A cable drum needs a hub at its undriven end, to carry it in a ball bearing. Datum: the drum's middle, measured along its axis; mm.

- Core tube: 70 outside, 58 inside, ending at 63. Four M3 threads in its end on a 32 radius.
- Drum flange: a 3 mm disc from 67 to 70, bore 30.2, with matching M3 clearance holes and six 8.5 air holes on a 22.5 radius. Air must pass on into the core.
- Bearing: 15 x 24 x 5, inner ring from 75 to 80.
- The fixed side plate's face is at 74. Only the shaft end may go beyond it, up to 82.
- Load: 190 N cable pull and a 1.7 kg coil, at up to 400 rpm.
- Rain reaches it, but must not get past the side plate: mains and 800 V parts lie beyond.
- One per winch, 80 a year.

Core, flange and bearing must share one axis, so every locating diameter is turned on one piece of 6061. The load is small, a few hundred newtons at most, and aluminium carries it easily.

From the inside out, a 57.8 mm spigot enters the core by 3 mm and centres it. A 4 mm disc of 70 mm diameter seats on the core's end. A 30 mm pilot centres the drum flange and ends level with its outer face. The same four M3 screws then clamp flange, hub and core together, through 3.4 mm holes.

The journal is 15.006 mm, a light press in the bearing. A shoulder of 17.4 mm diameter meets only the inner ring, so the seal and outer ring stay free. The journal ends at 81 mm, 1 mm beyond the bearing.

Six 8.5 mm holes line up with those in the flange and let air through to the core. The hub is solid on its axis from 60 to 81 mm. An 8 mm bore there would serve nothing at this end and be a hazard: spray that enters the core through the air holes could leave through it, past the bearing, toward the live parts beyond the side plate.

The model, in CadQuery:

```python
"""Idle hub."""

import cadquery as cq

CLEAR = {2.5: 2.9, 3: 3.4, 4: 4.5, 5: 5.5, 6: 6.6}
LEAD = 0.5  # lead-in chamfer
CHEEK_X = 74
CHEEK_SEAT = 6
DRUM_BEARING = (15, 24, 5)
CORE_D = 70
CORE_WALL = 6
CORE_L = 126
DRUM_W = 134
DRUM_T = 3
DRUM_PILOT = 30
DRUM_AT = (32, 45, 360, 4)  # radius, start angle, angle, count
CORE_VENTS = (22.5, 0, 360, 6)
CORE_VENT_D = 8.5

JOURNAL_R, JOURNAL_FROM = DRUM_BEARING[0] / 2 + 0.003, CHEEK_X + CHEEK_SEAT - DRUM_BEARING[2]
SPIGOT_R, HUB_FROM, JOURNAL_TO = CORE_D / 2 - CORE_WALL - 0.1, CORE_L / 2 - 3, CHEEK_X + CHEEK_SEAT + 1


def drum_hub_profile():
    """From the outer end inward; z is the distance from the drum's middle."""
    return [
        (JOURNAL_R - LEAD, JOURNAL_TO),
        (JOURNAL_R, JOURNAL_TO - LEAD),
        (JOURNAL_R, JOURNAL_FROM),
        (8.7, JOURNAL_FROM),
        (8.7, DRUM_W / 2 + DRUM_T),
        (DRUM_PILOT / 2 - LEAD, DRUM_W / 2 + DRUM_T),
        (DRUM_PILOT / 2, DRUM_W / 2 + DRUM_T - LEAD),
        (DRUM_PILOT / 2, DRUM_W / 2),
        (CORE_D / 2, DRUM_W / 2),
        (CORE_D / 2, CORE_L / 2),
        (SPIGOT_R, CORE_L / 2),
        (SPIGOT_R, HUB_FROM + LEAD),
        (SPIGOT_R - LEAD, HUB_FROM),
    ]


# the idle hub is solid, so that no spray passes the side plate
result = (
    cq.Workplane("XZ")
    .polyline([(0, JOURNAL_TO), *drum_hub_profile(), (0, HUB_FROM)])
    .close()
    .revolve(360, (0, 0, 0), (0, 1, 0))
    .faces(">Z")
    .workplane(origin=(0, 0, 0))
    .polarArray(*DRUM_AT)
    .hole(CLEAR[3])
    .faces(">Z")
    .workplane(origin=(0, 0, 0))
    .polarArray(*CORE_VENTS)
    .hole(CORE_VENT_D)
)
```
